A flat air cylinder lifts and balances a robot's welding gun. Its piston must fit round a rod guide that hangs down into the bore. Heights are from the bore's floor.

- Bore: 63 mm, with its roof at 27 mm. Stroke 14 mm, with the piston's rim resting on the floor at the bottom.
- Pocket in the floor: 48 mm across, 19.5 mm deep.
- Rod guide: 23 mm across, from the roof down to 13 mm. Its flange against the roof is 31 mm across and 2 mm thick.
- Rod: 16 mm, with its shoulder at -4 mm when the piston is down. Below it are an 8.96 mm pilot, 3 mm long, a relief 6.2 mm across and 2 mm long, and 9 mm of M8 thread that ends 14 mm under the shoulder.
- Seal: O-ring 58 x 2.5. Guide: split ring 63 x 60 x 4.
- Air: up to 6 bar below and 2 bar above.
- Number: 200 a year.

At the top of the stroke the guide reaches lower than the piston's upper face, so the piston has to be a cup. It is turned from 6061 aluminium, with skirt, grooves and rod pilot cut in one chucking so that they run true.

The well is 33 mm wide and 15 mm deep. Its floor rises to 10 mm at full stroke, 3 mm short of the guide. Under the well a 46 mm hub hangs 18 mm into the floor's pocket, with 1 mm of air round it and 1.5 mm below. The hub is tapped M8 over 10.5 mm, and the rod's 9 mm of thread lies wholly within that.

The rim is 11 mm high, which leaves 2 mm to the roof. It is 62.5 mm across, so the split ring touches the bore and the aluminium doesn't. The O-ring's groove has a 58.7 mm root, which squeezes the cord by 14%.

The model, in OpenSCAD:

```openscad
// Piston.

$fn = 96;

LEAD_IN = 0.5;
BORE = 63;
PISTON_H = 11;
PISTON_PLAY = 0.5;
HUB_D = 46;
HUB_H = 18;
WELL_D = 33;
WELL_DEEP = 15;
PISTON_PILOT_DEEP = 3.5;
PISTON_GROOVE = 58.7;
PISTON_GROOVE_W = 3.15;
PISTON_GROOVE_Z = 1.5;
WEAR_BORE = 60;
WEAR_GROOVE_W = 4.15;
WEAR_GROOVE_Z = 5.75;
ROD_PILOT = 9;
ROD_THREAD = 8;

module ring(outside, bore, height) {
    linear_extrude(height)
        difference() {
            circle(d = outside);
            circle(d = bore);
        }
}

module piston_section() {
    r = (BORE - PISTON_PLAY) / 2;
    h = HUB_D / 2;
    w = WELL_D / 2;
    p = ROD_PILOT / 2;
    t = ROD_THREAD / 2;
    c = LEAD_IN;
    floor_z = PISTON_H - WELL_DEEP;

    polygon([
        [t, -HUB_H], [h - c, -HUB_H], [h, c - HUB_H], [h, 0],
        [r - c, 0], [r, c], [r, PISTON_H - c], [r - c, PISTON_H],
        [w + c, PISTON_H], [w, PISTON_H - c], [w, floor_z],
        [p + c, floor_z], [p, floor_z - c],
        [p, floor_z - PISTON_PILOT_DEEP], [t, floor_z - PISTON_PILOT_DEEP]
    ]);
}

// [root diameter, width, z]
PISTON_GROOVES = [
    [PISTON_GROOVE, PISTON_GROOVE_W, PISTON_GROOVE_Z],
    [WEAR_BORE, WEAR_GROOVE_W, WEAR_GROOVE_Z]
];

module piston() {
    difference() {
        rotate_extrude() piston_section();
        for (g = PISTON_GROOVES)
            translate([0, 0, g[2]])
                ring(BORE, g[0], g[1]);
    }
}

piston();
```
